- Holds buffer round an electrode core; the user watches the gels through it. 5,000 a year.
- Datum: plane of the core's feet, at its centre; x along its length, front at -y.
- Core: 117 long, feet under both ends out to |y| = 27. Beyond |x| = 48 its half-depth grows from 27.6 at the feet to 38.5 at 62 up. Between, it reaches 28.6.
- Each end of the core has a central slot 13 wide, open downward and outward from |x| = 45. Its roof is 19 up at the red end (+x) and 39 at the black end. One end of a reversed core must stand at least 15 too high.
- Buffer must flow under the feet.
- Lid: rests on the rim, 96 up. Inside its 15 deep skirt: 135 long, 44.5 to the front, 42.5 to the back, bowing to 46. In front, for |x| < 40, it leaves only 35.5.
- Loads: core 3.7 N, lid 10 N, 400 ml of buffer.
- 4 to 40 °C, mild detergent.

The tank must be clear, watertight and shaped to two unlike neighbours, so I mould it in one piece in PC, with 3 mm walls and 1° of draft.

The front is recessed 10.5 mm over a width of 86 mm. That clears the lid's stepped skirt, lets it on one way only, and saves buffer where the core is shallow. The front corners slope at 10° with the core's ends.

Four thin ribs carry the feet 6 mm above the inside floor, so buffer flows beneath. Their upper parts stop the core endways with 0.4 mm of play, and lean back as a lead-in.

A pointed guide enters each end slot. The red one rises 17 mm above the feet and the black one 37 mm, each 2 mm short of its roof. If the core is reversed, the tall guide meets the low roof and holds that end 37 - 19 = 18 mm too high.

CAD program (build123d, mm):

```python
"""Tank. z = 0 is its underside, 9 below the plane of the core's feet."""

from math import cos, radians, sin, tan
from build123d import *

DRAFT, FINE_DRAFT = 1, 0.6
TAPER = 10  # slope of the core's wings and the tank's front corners
CORNER_R = 1.5
TANK_X, TANK_H, TANK_WALL, TANK_R, FLOOR_R = 67, 105, 3, 4.5, 1
TANK_FRONT, TANK_BACK, BOW = 44, 42, 3.5
TANK_RECESS_X, TANK_RECESS_Y, CORNER_STEP = 43, 33.5, 1
RIB_T, BACK_RIB_X, BACK_RIB_Y = 2, 44, 31
SEAT_Z, SEAT_X, SEAT_Y, SEAT_H = 9, 50, 22, 40  # the core's seats
GUIDE_X, GUIDE_T, GUIDE_POINT, BLACK_GUIDE_H, RED_GUIDE_H = 55, 2.5, 6, 46, 26  # a guide enters each end of the core
CORE_X = 58.5
WING_H = 62
CHANNEL_Y = 6.5
SIDES = [Rot(), Rot(Z=180)]  # the red end and the front; the black end and the back


def rise(length, angle):
    return length * tan(radians(angle))


def tank_body(inset=0.0):
    """The tank as a solid, inset from its outside."""
    x, radius, recess_x = TANK_X - inset, TANK_R - inset, TANK_RECESS_X + inset
    with BuildPart() as corner:  # a front corner, which follows the core's wing
        with BuildSketch(Plane.XY.offset(TANK_H)):
            Polygon((recess_x, 0), (recess_x, inset - TANK_FRONT), (x, inset - TANK_FRONT), (x, 0), align=None)
        extrude(amount=inset - TANK_H, taper=DRAFT)
        foot = TANK_RECESS_Y - rise(TANK_H, DRAFT) + CORNER_STEP - inset
        split(bisect_by=Plane((0, -foot, 0), z_dir=(0, cos(radians(TAPER)), sin(radians(TAPER)))))
        fillet([e for e in corner.edges() if e.center().Y < -20 and abs(e.tangent_at(0).Z) > 0.9], radius)
        fillet(corner.faces().sort_by(Axis.Z)[0].edges(), FLOOR_R)
    with BuildPart() as body:
        with BuildSketch(Plane.XY.offset(TANK_H)) as plan:
            with BuildLine():
                back, front, joint = TANK_BACK - inset, inset - TANK_RECESS_Y, (x + recess_x) / 2
                Polyline((-x, back), (-x, -15), (-joint, front), (joint, front), (x, -15), (x, back))
                ThreePointArc((x, back), (0, back + BOW), (-x, back))
            make_face()
            fillet(plan.vertices().group_by(Axis.Y)[-1], max(radius, CORNER_R + rise(TANK_H, DRAFT)))
        extrude(amount=inset - TANK_H, taper=DRAFT)
        fillet(body.faces().sort_by(Axis.Z)[0].edges(), FLOOR_R)
        add([corner.part, corner.part.mirror(Plane.YZ)])
        recess = body.faces().sort_by_distance((0, front, TANK_H / 2))[0]
        fillet(recess.edges().sort_by(Axis.Z)[1:-1], CORNER_R + inset)
    return body.part


def drafted_rib(outline, root=RIB_T):
    """A rib in the XZ plane that thins upward."""
    low, high = min(z for _, z in outline), max(z for _, z in outline)
    tip = root - 2 * rise(high - low, FINE_DRAFT)
    with BuildPart() as rib:
        with BuildSketch(Plane.XZ):
            Polygon(*outline, align=None)
        extrude(amount=root, both=True)
        with BuildSketch(Plane.YZ):
            Polygon((-root / 2, low), (root / 2, low), (tip / 2, high), (-tip / 2, high), align=None)
        extrude(amount=200, both=True, mode=Mode.INTERSECT)
    return rib.part


with BuildPart() as tank:
    add(tank_body())
    add(tank_body(TANK_WALL), mode=Mode.SUBTRACT)
    wall, back, stop = TANK_X - TANK_WALL, TANK_BACK - 0.5, CORE_X + 0.4
    with Locations(*SIDES), Locations((0, SEAT_Y), (0, -SEAT_Y)):
        add(drafted_rib([(SEAT_X, 1), (wall, 1), (wall, SEAT_H), (stop + 0.4, SEAT_H - 13), (stop, SEAT_Z), (SEAT_X + 0.5, SEAT_Z)]))
    for end, top in zip(SIDES, (RED_GUIDE_H, BLACK_GUIDE_H)):  # a pointed tongue on a rib
        foot, shoulder = CHANNEL_Y - 0.1, CHANNEL_Y - 0.1 - rise(top - GUIDE_POINT, FINE_DRAFT)
        tongue = [(foot, 1), (shoulder, top - GUIDE_POINT), (1, top)]
        with Locations(end * Pos(GUIDE_X, 0) * Rot(Z=90)):
            add(drafted_rib(tongue + [(-y, z) for y, z in reversed(tongue)], GUIDE_T))
        with Locations(end):
            add(drafted_rib([(GUIDE_X, 1), (wall, 1), (wall, top), (GUIDE_X, top)], GUIDE_T))
    with Locations(Rot(Z=90)), Locations((0, BACK_RIB_X), (0, -BACK_RIB_X)):
        add(drafted_rib([(BACK_RIB_Y, 1), (back - 1, 1), (back + 1, SEAT_Z + WING_H), (BACK_RIB_Y + 3, SEAT_Z + WING_H)], RIB_T + 0.5))

result = tank.part
```
